Inside a sealed housing, a contactor feeds a power distribution block beside it. This link joins their plus terminals.

- Both terminals are flat pads at the same height, 16 mm wide, with M6 threads 14 mm deep. Thread centres lie 16 mm apart.
- The two cases rise beyond the pads and leave 36 mm between them.
- The peak current is 159 A at 14.8 V, for minutes at a time.
- The neighbouring cable lugs are 3 mm thick and held by M6 x 16 screws; the same screw should serve here.
- The air is dry but may turn damp if a seal leaks.
- Two are made a year.

With the terminals only 16 mm apart, a cable with two lugs would not fit. A flat copper strap does.

It is 15 mm wide, within the pads, and 3 mm thick. Its round ends make it 16 + 15 = 31 mm long, which leaves 2.5 mm to the case at each end. The 3 mm matches the lugs, so an M6 x 16 screw enters 13 mm of the 14 mm thread and clamps before it bottoms.

The narrowest section, beside a hole, is (15 - 6.6) x 3 = 25 mm², or 6.3 A/mm² at the peak. Over so short a length that is harmless: the strap between the screws has about 6 microohms and loses 0.15 W.

The 6.6 mm holes take up small errors in the terminals' spacing. The strap is laser-cut from sheet, tumbled to break its edges, and tinned so that the contact faces do not oxidise.

The part in CadQuery (millimetres):

```python
"""Busbar."""

import cadquery as cq

CLEAR = {3: 3.4, 4: 4.5, 5: 5.5, 6: 6.6, 10: 10.2, 12: 12.5, 20: 20.5}
STERN_PORTS = {"battery status": (-12, -18), "arms": (12, -18), "plus": (-17, 12), "minus": (17, 12)}  # connectors in the housing's end cap; the block's terminals take their x from plus and minus
BLOCK, BLOCK_Y, CONTACTOR, CONTACTOR_AT = (112, 40, 34), 21, (44, 50, 44), (-17, -60)
TERMINAL_OUT = 10
BUSBAR = (15, 3)
CONTACTOR_TERMINALS = [(CONTACTOR_AT[0], CONTACTOR_AT[1] + s * (CONTACTOR[1] / 2 + TERMINAL_OUT)) for s in (-1, 1)]
BLOCK_TERMINALS = [(STERN_PORTS[name][0], BLOCK_Y - BLOCK[1] / 2 - TERMINAL_OUT) for name in ("plus", "minus")]
BUSBAR_SPAN = BLOCK_TERMINALS[0][1] - CONTACTOR_TERMINALS[1][1]

bar = (
    cq.Workplane("XY")
    .slot2D(BUSBAR_SPAN + BUSBAR[0], BUSBAR[0])
    .extrude(BUSBAR[1])
    .faces(">Z")
    .workplane(origin=(0, 0, 0))
    .pushPoints([(-BUSBAR_SPAN / 2, 0), (BUSBAR_SPAN / 2, 0)])
    .hole(CLEAR[6])
)

result = bar
```
